The rear cover of a warehouse robot has an opening for lights, switches and charging contacts. Design the panel that fills it. Datum: the floor under the robot's centre; angles are seen from behind, positive to the right.
- Cover: 3 mm plastic, outside radius 460 at z 76, leaning in by 2 degrees. From 287 either side of the middle it bends, at radius 32, into flat corners that face ±67.5 degrees, 407 from the centre at z 76. The opening is 572 wide at z 76, 548 at z 160, and open below. The panel is bonded in from inside.
- Two light lenses, 118 x 24, at ±29.2 degrees, z 102, fitted from behind.
- Charging nose: 74 x 14 with round ends, in the middle at z 97.5. It is fixed to the chassis, and the cover moves over it.
- Five panel units for 22.3 mm holes, with sealing rings that need a flat seat, at z 143.5: emergency stop and hand-charging socket near +26 degrees, heads 30 across; three buttons, 25 across, near -26 degrees.
- 300 a year.

A panel nearly 600 mm wide at 300 a year suits vacuum forming: a simple tool, and a router for the openings. I use 2.5 mm ABS sheet, and every raised or sunk wall slopes so that the part releases.

The visible face stands forward into the opening and ends 0.4 behind the cover's skin. Only the chin under the charging slot stands out, up to 1.9 in front of that skin. Round its top and ends runs a set-back flange, up to z 167 and 594 wide, which is bonded behind the cover.

The sealing rings need flat seats on a curved face. Across 100 mm the curve rises by 2.7, so the units sit in two flat recesses, 5 deep at their middles. One is 80 wide for two units 38 apart, and the other 100 wide for three at 32.

Recesses that ran up through the flange would sink it by up to 2.15. Over each, that would leave a slot behind the cover's edge, 80 to 90 wide and up to 2.4 deep, which lets in dust and splashes. So each recess closes at the top. Its floor is 33 high and ends at the cover's edge, which leaves 1.5 above and below the 30 mm heads. From there a sloping wall climbs back to the flange by z 162. Above it the flange is whole, and about 5 of its 7 mm behind the cover are left for the bond at the narrowest.

The lens openings leave 0.3 all round. The charging slot is about 85 x 20. That gives the nose 5 mm at each end, 2.7 above and 3.5 below, so the cover goes on without touching it.

The part in CadQuery (millimetres):

```python
"""Rear fascia. The origin is the floor under the robot's centre. The panel is drawn facing -y, with +x to the right as seen from behind; the robot's front also faces -y, so the panel is turned by 180 degrees about z to fit."""

import math
import cadquery as cq

LENGTH = 950
SIDES = (1, -1)  # right (+x), then left, seen from behind
BODY_R, HALF_W = 460, 327  # plan at the lower edge
CORNER_A, CORNER_D, CORNER_R = 22.5, 407, 32  # clipped corners: direction, distance from the centre, blend
HEM = 76
DRAFT = 2
WALL = 3
FASCIA_TOP, FASCIA_HALF = 160, (286, 274)  # half widths at the lower and the upper edge
FASCIA_WALL = 2.5
FASCIA_SET = 0.4
FASCIA_GAP = 0.5
FASCIA_BOND = 0.25
FASCIA_LAP_Z, FASCIA_LAP_X = 167, 297  # flange bonded behind the shell
FASCIA_R, END_DRAFT = BODY_R - FASCIA_SET, 25
RECESS_DEPTH, RECESS_Z, RECESS_R = 5, 127, 5
REAR_STOP_A, REAR_STOP_W, REAR_STOP_PITCH = 26, 80, 38  # the rear recesses are wider: stop button and charging socket
REAR_KEYS_A, REAR_KEYS_W, REAR_KEYS_PITCH = -26, 100, 32  # brake release, reset and power buttons
BUTTON_Z, PANEL_HOLE = 143.5, 22.3  # IEC 60947-5-1 panel hole
LENS_A, LENS_Z, LENS_L, LENS_H, LENS_CORNER = 29.2, 102, 118, 24, 3
LENS_GAP = 0.3
FACET_Y, FACET_Z, FACET_TILT, FACET_DRAFT = 456.5, 97.5, 20, 40  # the leaning flat round the charging slot
FACET_TOP, FACET_FOOT = (53, 14), (38, -20)  # half width, height from its middle
CHIN_R, CHIN_HALF = 461.5, 41
WINDOW_L = 84
WINDOW_H = 20


def sin(degrees):
    return math.sin(math.radians(degrees))


def cos(degrees):
    return math.cos(math.radians(degrees))


def tan(degrees):
    return math.tan(math.radians(degrees))


FACET = cq.Plane(cq.Vector(0, -FACET_Y, FACET_Z), cq.Vector(1, 0, 0), cq.Vector(0, -cos(FACET_TILT), sin(FACET_TILT)))


def on_fascia(angle, z, depth=0):
    """A plane on the fascia's face, or so far behind it: z points out, y up."""
    r = FASCIA_R - (z - HEM) * tan(DRAFT)
    normal = cq.Vector(cos(DRAFT) * sin(angle), -cos(DRAFT) * cos(angle), sin(DRAFT))
    origin = cq.Vector(r * sin(angle), -r * cos(angle), z) - normal * depth
    return cq.Plane(origin, cq.Vector(cos(angle), sin(angle), 0), normal)


REAR_STOP_RECESS, REAR_KEYS_RECESS = (on_fascia(angle, BUTTON_Z, RECESS_DEPTH) for angle in (REAR_STOP_A, REAR_KEYS_A))
LENS_SEATS = [on_fascia(side * LENS_A, LENS_Z) for side in SIDES]


def rounded_rect(width, height, radius):
    return cq.Sketch().rect(width, height).vertices().fillet(radius)


def shell_plan(inset, z):
    """The shell's outline at height z, so far inside its skin."""
    inset += (z - HEM) * tan(DRAFT)
    plan = cq.Sketch().circle(BODY_R - inset).rect(2 * (HALF_W - inset), LENGTH, mode="i")
    for side in SIDES:
        plan = plan.rect(2 * (CORNER_D - inset), 2 * LENGTH, angle=side * CORNER_A, mode="i")
    plan = plan.vertices().fillet(CORNER_R - inset)
    return cq.Workplane("XY", origin=(0, 0, z)).placeSketch(plan)


def fascia_opening(shrink, top):
    """Seen from outside; it runs on below the shell."""
    slope = (FASCIA_HALF[0] - FASCIA_HALF[1]) / (FASCIA_TOP - HEM)
    right = [(FASCIA_HALF[0] - shrink - slope * (z - HEM), z) for z in (HEM - 30, top)]
    return cq.Workplane("XZ").polyline([*right, *[(-x, z) for x, z in right[::-1]]]).close()


def fascia_body(inset, low=HEM - 10, high=FASCIA_LAP_Z + 10):
    """The solid behind the fascia's skin: a flange, the raised panel, its chin and two recesses."""
    lap = WALL + FASCIA_BOND
    top = FASCIA_TOP - FASCIA_GAP - inset * tan(22.5)
    step = lap - FASCIA_SET

    def radius(depth, z):
        return BODY_R - depth - inset - (z - HEM) * tan(DRAFT)

    panel = (
        cq.Workplane("XZ")
        .polyline([
            (0, low),
            (radius(FASCIA_SET, low), low),
            (radius(FASCIA_SET, top - step), top - step),
            (radius(lap, top) - 1, top + 1),
            (0, top + 1),
        ])
        .close()
        .revolve(360, (0, 0), (0, 1))
        .intersect(fascia_opening(FASCIA_GAP + inset / 2, high).extrude(LENGTH))
    )
    for side in SIDES:  # draft on the panel's ends
        foot, head = (
            cq.Vector(side * (x - FASCIA_GAP), -math.sqrt((radius(lap, z) + inset) ** 2 - (x - FASCIA_GAP) ** 2), z)
            for x, z in zip(FASCIA_HALF, (HEM, FASCIA_TOP))
        )
        edge_dir = foot - head
        out = cq.Plane(foot, edge_dir, edge_dir.cross(cq.Vector(sin(END_DRAFT), side * cos(END_DRAFT), 0)))
        panel = panel.cut(cq.Workplane(out).workplane(offset=-inset).rect(2 * LENGTH, 2 * LENGTH).extrude(LENGTH))

    half = CHIN_HALF - inset * tan(12)
    edge = math.sqrt((CHIN_R - inset) ** 2 - half**2)
    chin = (
        cq.Workplane("XY", origin=(0, 0, low))
        .moveTo(-half, -edge)
        .threePointArc((0, inset - CHIN_R), (half, -edge))
        .lineTo(half + 20, 10 - edge)
        .lineTo(-half - 20, 10 - edge)
        .close()
        .extrude(FACET_Z + 4 - low)
    )
    facet = (
        cq.Workplane(FACET)
        .workplane(offset=-inset)
        .polyline([FACET_FOOT, FACET_TOP, (-FACET_TOP[0], FACET_TOP[1]), (-FACET_FOOT[0], FACET_FOOT[1])])
        .close()
        .offset2D(-3)  # in and out again, to round the corners
        .offset2D(3 + inset * tan(45 - FACET_DRAFT / 2))
        .extrude(20, taper=-FACET_DRAFT)
    )
    body = shell_plan(lap + inset, low).extrude(high - low, taper=DRAFT).union(panel).union(chin).cut(facet)

    grow = inset * tan(22.5)
    for seat, width in ((REAR_STOP_RECESS, REAR_STOP_W), (REAR_KEYS_RECESS, REAR_KEYS_W)):  # each closes at the shell's edge, so that the flange above it stays whole
        body = body.cut(
            cq.Workplane(seat)
            .workplane(offset=-inset)
            .placeSketch(rounded_rect(width + 2 * grow, 2 * (BUTTON_Z - RECESS_Z + grow), RECESS_R + grow))
            .extrude(2 * RECESS_DEPTH, taper=-45)
        )
    return body


FASCIA_BACK_Y = -(CORNER_D - WALL - 12 - FASCIA_LAP_X * cos(CORNER_A)) / sin(CORNER_A)

WINDOW_CUT = cq.Plane(FACET.origin - FACET.zDir * (FASCIA_WALL / 2), cq.Vector(1, 0, 0), cq.Vector(0, -1, 0))


def window_opening():
    """It is cut level, through the leaning facet."""
    return cq.Workplane(WINDOW_CUT).slot2D(
        WINDOW_L + 2 * LENS_GAP,
        (WINDOW_H + 2 * LENS_GAP) * cos(FACET_TILT) + FASCIA_WALL * sin(FACET_TILT),
    )


envelope = cq.Workplane("XY", origin=(0, FASCIA_BACK_Y - BODY_R / 2, HEM)).box(
    2 * FASCIA_LAP_X, BODY_R, FASCIA_LAP_Z - HEM, centered=(True, True, False)
)
fascia = fascia_body(0).intersect(envelope).cut(fascia_body(FASCIA_WALL))

for seat, pitch, count in ((REAR_STOP_RECESS, REAR_STOP_PITCH, 2), (REAR_KEYS_RECESS, REAR_KEYS_PITCH, 3)):
    fascia = fascia.cut(
        cq.Workplane(seat).rarray(pitch, 1, count, 1).circle(PANEL_HOLE / 2).extrude(-2 * FASCIA_WALL)
    )

for seat in LENS_SEATS:
    lens_opening = rounded_rect(LENS_L + 2 * LENS_GAP, LENS_H + 2 * LENS_GAP, LENS_CORNER + LENS_GAP)
    fascia = fascia.cut(cq.Workplane(seat).placeSketch(lens_opening).extrude(10, both=True))

fascia = fascia.cut(window_opening().extrude(6, both=True))

result = fascia
```
